- Keeps a long, thin compression spring from buckling against the steel rod inside it.
- Spring: 68 mm inside diameter. It slides along the guide at every stroke, without regular greasing.
- Rod: a 32 mm neck, 171 mm long, between a shoulder and a screwed-on plate. Two equal guides share it, end to end.
- They go on over the rod's end before the plate, and shouldn't slip off while the springs are fitted.
- The balancer may warm from 20 to 60 °C.
- 600 a year, two in each robot.

Steel coils rubbing on steel would wear the wire, and a scratched spring breaks early. Acetal slides dry and is softer than the wire. Six hundred plain sleeves a year don't pay for a mould, so they are turned from tube.

The outside is 66 mm, 1 mm clear of the coils all round, with 4 mm chamfers so that no coil catches on an end.

The bore is 31.91 mm, a light press on the neck that holds the guide during assembly. It can't be relied on later: acetal grows about 0.0001 per degree more than steel, so the grip is gone some 28 °C above assembly. The shoulder and the plate then keep the guides in place. At 85 mm each they leave 1 mm of the neck free. Warming by 40 °C uses 170 x 0.0001 x 40 = 0.7 mm of it.

The model, in FreeCAD:

```python
"""Spring guide."""

import FreeCAD as App
import Part
from FreeCAD import Vector

GUIDE_D = 66
MANDREL_L = 85
PULL_NECK = 32

outer_r = GUIDE_D / 2
outer_lead = 4
inner_r = (PULL_NECK - 0.09) / 2
inner_lead = 0.3

profile = Part.makePolygon([
    Vector(outer_r - outer_lead, 0, 0),
    Vector(outer_r, 0, outer_lead),
    Vector(outer_r, 0, MANDREL_L - outer_lead),
    Vector(outer_r - outer_lead, 0, MANDREL_L),
    Vector(inner_r + inner_lead, 0, MANDREL_L),
    Vector(inner_r, 0, MANDREL_L - inner_lead),
    Vector(inner_r, 0, inner_lead),
    Vector(inner_r + inner_lead, 0, 0),
    Vector(outer_r - outer_lead, 0, 0),
])

guide = Part.Face(profile).revolve(Vector(0, 0, 0), Vector(0, 0, 1), 360)

result = guide
Part.show(result)
```
